Job: the main arm of a thumb-driven model excavator, 4,000 a year. Datum is its rear pivot, with distances forward along the arm and heights from the pivot line.

It turns on two 5 mm dowels, at 0 and at 180 mm, each held by the sticks beside it. At both it runs in a 10 mm gap between sticks.

Two screw eyes of 2.2 mm wire, thread 2.6 x 5 mm, carry the syringes:
- Upper: ring centre 79 mm forward and 15.9 up, shank leaning 8° back from square, 20 mm from ring centre to tip.
- Lower: ring centre 68 mm forward and 13 down, shank square to the arm, 16 mm to the tip.

Worst load: 25 N from below at the lower eye, on a lever of 61 mm about the rear pivot, with the arm held at the front dowel. The carton takes parts up to 220 mm. Pupils turn the eyes in by hand.

With the arm held at its front dowel, 25 N on a 61 mm lever is met by 8.5 N there. That bends the stick with 8.5 x 112 = 950 N mm at the lower eye.

I choose pine strip 10 mm deep, planed to 9.5 wide for 0.25 mm of play on each side. Less the 2.2 mm eye hole, the section is 122 mm³ and the stress 8 MPa, so strength is no concern. The dowel holes decide the depth: at 5.3 mm, for free running on 5 mm rod, they leave 2.35 mm above and below.

The stick runs 9 mm past each pivot and is 198 mm long. Both dowel holes are drilled in one jig, which fixes the 180 mm between them.

Each eye has a stepped pilot: 1.6 mm for the thread and 2.2 for the plain shank, so that fingers can turn it in without splitting the pine. The upper pilot leans 8° and goes right through. The lower one is blind.

CAD program (FreeCAD, mm):

```python
"""Boom. The rear pivot is at the origin, and forward is -X."""

from math import radians, tan
import FreeCAD as App
import Part
from FreeCAD import Vector

STICK = 10
SIDE_PLAY = 0.5  # planed off the width of the boom, so that it swings freely
NARROW_W = STICK - SIDE_PLAY
RUNNING_D = 5.3
LEAD_IN = 0.3  # at the mouths of the dowel holes
DRILL_POINT = 118
BOOM_SPAN, BOOM_END = 180, 9
EYE_WIRE = 2.2
EYE_THREAD_L = 5
LONG_EYE, SHORT_EYE = 20, 16  # from the middle of the ring to the tip
PILOT_D, PILOT_PAST = 1.6, 0.5
TOP_EYE_AT = 80.5
TOP_EYE_OUT, TOP_EYE_LEAN = 11, 8  # it leans back, so that the syringe's end bears close to the boom
LIFT_EYE_AT, LIFT_EYE_OUT = 68, 8
top_pilot = App.Placement(Vector(-TOP_EYE_AT, 0, STICK / 2), App.Rotation(Vector(0, 1, 0), TOP_EYE_LEAN))
lift_pilot = App.Placement(Vector(-LIFT_EYE_AT, 0, -STICK / 2), App.Rotation(Vector(0, 1, 0), 180))
TOP_SUNK = LONG_EYE - TOP_EYE_OUT
LIFT_SUNK = SHORT_EYE - LIFT_EYE_OUT
TOP_PAST = STICK + PILOT_D - TOP_SUNK  # this pilot goes right through


def dowel_hole(d, width=STICK):
    """Across a stick along y, with a lead-in at both mouths."""
    r, face = d / 2, width / 2
    along = Vector(0, 1, 0)
    hole = Part.makeCylinder(r, width - 2 * LEAD_IN, Vector(0, LEAD_IN - face, 0), along)
    return hole.multiFuse([
        Part.makeCone(r + LEAD_IN, r, LEAD_IN, Vector(0, -face, 0), along),
        Part.makeCone(r, r + LEAD_IN, LEAD_IN, Vector(0, face - LEAD_IN, 0), along),
    ])


def drill_point(d):
    return d / 2 / tan(radians(DRILL_POINT / 2))


def blind_hole(d, depth):
    """Down from its mouth at the origin, ending in the drill's point."""
    bottom = Vector(0, 0, -depth)
    hole = Part.makeCylinder(d / 2, depth + d, bottom)
    return hole.fuse(Part.makeCone(d / 2, 0, drill_point(d), bottom, Vector(0, 0, -1)))


def eye_hole(sunk, past=PILOT_PAST):
    """A pilot for the thread of an eye that is sunk so deep, opened up for its plain shank."""
    pilot = blind_hole(PILOT_D, sunk + past)
    return pilot.fuse(blind_hole(EYE_WIRE, sunk - EYE_THREAD_L)).removeSplitter()


boom = Part.makeBox(BOOM_SPAN + 2 * BOOM_END, NARROW_W, STICK,
                    Vector(-BOOM_SPAN - BOOM_END, -NARROW_W / 2, -STICK / 2))
for x in (0, -BOOM_SPAN):
    boom = boom.cut(dowel_hole(RUNNING_D, NARROW_W).translated(Vector(x, 0, 0)))
boom = boom.cut(eye_hole(TOP_SUNK, TOP_PAST).transformed(top_pilot.toMatrix()))
boom = boom.cut(eye_hole(LIFT_SUNK).transformed(lift_pilot.toMatrix()))

result = boom.removeSplitter()
Part.show(result)
```
